- Joins a car key fob to the owner's key bunch. The owner winds it on and off by hand.
- It passes through a slot of 7.5 x 3.6 mm in the fob and round a plastic bridge, 2.7 mm wide and up to 7.5 mm high.
- It must swing freely and never come off by itself.
- Tugs of 50 N.
- Pocket wear, sweat and splashes, -30 to +60 °C.
- No sharp edges toward the plastic or the fingers.
- Quantity: 500,000 a year.

The bridge sets the diameter. At 13.5 mm outside, in wire 1.2 mm wide, the ring needs 6.75 - √(5.55² - 3.75²) = 2.7 mm of slot to curve round a 7.5 mm bridge. A 10 mm ring would need 4.4 mm and jam.

It is flat spring steel wire, 1.2 x 0.7 mm, coiled on edge with its corners rounded by 0.3 mm. The coil runs for 700°, nearly two turns lying against each other, so the bridge has to be fed all the way round before it is free. One section and one radius throughout suit a coiling machine. Tumbling takes off burrs, nickel plating resists sweat, and baking afterwards guards the steel against hydrogen.

If both turns shared 50 N as closed rings, the bending would be 0.32 x 50 x 6.15 = 98 N mm, or about 370 MPa with the wire's corners rounded (0.131 mm³ of section modulus a turn). The ends are free, so the true stress is higher, and a pull test must settle it.

The model, in FreeCAD:

```python
"""Split ring."""

import math

import FreeCAD as App
import Part
from FreeCAD import Vector

RING_D, WIRE_W, WIRE_T, WIRE_EDGE_R = 13.5, 1.2, 0.7, 0.3
RING_WRAP, RING_PITCH = 700, 0.72  # a plain coil of round-edged flat wire, without a jog
RING_R, RING_RISE = (RING_D - WIRE_W) / 2, RING_PITCH * RING_WRAP / 360

coil = Part.Wire(Part.makeHelix(RING_PITCH, RING_RISE, RING_R).Edges)

# rectangle between the corner centres, grown by the edge radius
core_w, core_t = WIRE_W - 2 * WIRE_EDGE_R, WIRE_T - 2 * WIRE_EDGE_R
core = Part.makePlane(core_w, core_t, Vector(-core_w / 2, -core_t / 2, 0))
wire_section = core.makeOffset2D(WIRE_EDGE_R).Faces[0].OuterWire

# stand the section square to the start of the coil
lead_angle = math.degrees(math.atan2(RING_PITCH, 2 * math.pi * RING_R))
wire_section.rotate(Vector(0, 0, 0), Vector(1, 0, 0), lead_angle - 90)
wire_section.translate(Vector(RING_R, 0, 0))

ring = coil.makePipeShell([wire_section], True, True)
ring.translate(Vector(0, 0, -RING_RISE / 2))

result = ring
Part.show(result)
```
